- Fixed foot of a swivelling bench vise. It carries the vise's body and lets it turn and be locked.
- Datum: bench top and swivel axis.
- Bench: M10 bolts, top not quite flat. The vise's gripping face is 73 mm ahead of the axis, and upright work must hang past both base and bench edge.
- Body: flat round foot of 65.5 mm radius, resting 18 mm above the bench. Its spigot, 116.7 mm across, reaches down to 15 mm.
- Clamp ring: comes up from below, with a cone of 15 degrees to the axis, 121.3 mm across at 7 mm height and 117.5 mm at 14 mm. It pulls up with 12 kN and must be able to sink 1 mm.
- The vise's slide sweeps round 41 mm above the bench.
- Torque on the locked swivel: 126 N m.
- Oil, chips and damp.
- 5,000 a year.

The clamp ring's cone tries to spread this part, so I want an iron that stretches before it cracks: ductile iron, sand cast without a core. Top, bore and cone are then turned. A 3 mm deep lip of 117 mm bore centres the spigot with 0.3 mm of play, and the 15 degree cone opens below it. About 9 mm of wall stands round the cone.

Three ears carry 11 mm holes for the M10 bolts, 83 mm from the axis. They sit at both sides and at the rear. The front has none, so the rim ends at 72 mm and upright work passes it. The ears are 11 mm high, which leaves room for bolt heads under the slide.

Gaps 1.5 mm deep divide the underside into three pads, one under each ear. Three pads can't rock on an uneven bench, and each bolt pulls straight down on its own pad.

The part in CadQuery (millimetres):

```python
"""Base."""

from math import acos, cos, radians, sin, tan
import cadquery as cq

DRAFT = 1.2  # of the sand castings, from their parting
STOCK = 3  # on a casting's machined faces, at the parting
BASE_H, BASE_R, BASE_TOP_R = 18, 72, 66.5
LIP_R, LIP_Z, WEDGE = 58.5, 15, 15  # under the lip the bore is a cone for the ring, too steep to lock itself
EAR_AT, EAR_R, EAR_H, EAR_FLARE, EAR_BLEND, EAR_FILLET, BENCH_HOLE = 83, 13, 11, 36, 60, 5, 11  # for M10 bench bolts
EAR_SUNK = 0.3  # the ears' blends run out this far inside the rim
EAR_ANGLES = (-90, 0, 90)
NOTCH_H, NOTCHES = 1.5, {-45: 36, 45: 36, 180: 56}  # angles and widths of the gaps between the pads that it stands on
FAR = 400  # beyond any piece


def wedge_r(z):
    """The radius of the cone on which the clamp ring grips the base."""
    return LIP_R + (LIP_Z - z) * tan(radians(WEDGE))


def ear_plan(z, ring_r, ear_r):
    """An ear from above, with the blends that run out on the ring."""
    square = radians(90 - EAR_FLARE)  # direction square to the ear's flank
    reach = ring_r + EAR_BLEND
    turn = acos((EAR_AT * cos(square) + ear_r + EAR_BLEND) / reach)  # angle that each blend spans
    tip = (EAR_AT + ear_r * cos(square), ear_r * sin(square))
    flank, blend, root = [
        (
            reach * cos(square - turn) - EAR_BLEND * cos(square - t),
            reach * sin(square - turn) - EAR_BLEND * sin(square - t),
        )
        for t in (0, turn / 2, turn)
    ]
    return (
        cq.Workplane("XY", origin=(0, 0, z))
        .moveTo(root[0], -root[1])
        .threePointArc((blend[0], -blend[1]), (flank[0], -flank[1]))
        .lineTo(tip[0], -tip[1])
        .threePointArc((EAR_AT + ear_r, 0), tip)
        .lineTo(*flank)
        .threePointArc(blend, root)
        .close()
        .val()
    )


def base_casting():
    lean = (BASE_R - BASE_TOP_R) / BASE_H
    plans = [
        ear_plan(z, BASE_R - lean * z - EAR_SUNK, EAR_R - z * tan(radians(2 * DRAFT)))
        for z in (-STOCK, BASE_H)
    ]
    section = (
        cq.Sketch()
        .polygon([
            (0, 0), (FAR, 0), (FAR, EAR_H), (BASE_R - lean * EAR_H, EAR_H),
            (BASE_TOP_R - 1, BASE_H), (0, BASE_H), (0, 0),
        ])
        .vertices(cq.selectors.NearestToPointSelector((BASE_R, EAR_H, 0)))
        .fillet(EAR_FILLET)
    )
    envelope = cq.Workplane("XZ").placeSketch(section).revolve(360, (0, 0, 0), (0, 1, 0))
    ear = cq.Workplane(obj=cq.Solid.makeLoft(plans, True)).intersect(envelope)

    casting = cq.Workplane(obj=cq.Solid.makeCone(BASE_R, BASE_TOP_R, BASE_H))
    for angle in EAR_ANGLES:
        casting = casting.union(ear.rotate((0, 0, 0), (0, 0, 1), angle))
    return casting


base = (
    base_casting()
    .cut(cq.Workplane("XY").circle(LIP_R).extrude(BASE_H))
    .cut(cq.Workplane(obj=cq.Solid.makeCone(wedge_r(0), LIP_R, LIP_Z)))
)
for angle, width in NOTCHES.items():
    notch = cq.Workplane("XY").box(FAR, width, NOTCH_H, centered=(False, True, False))
    base = base.cut(notch.rotate((0, 0, 0), (0, 0, 1), angle))
base = base.cut(
    cq.Workplane("XY")
    .polarArray(EAR_AT, EAR_ANGLES[0], 180, len(EAR_ANGLES))
    .circle(BENCH_HOLE / 2)
    .extrude(BASE_H)
)

result = base
```
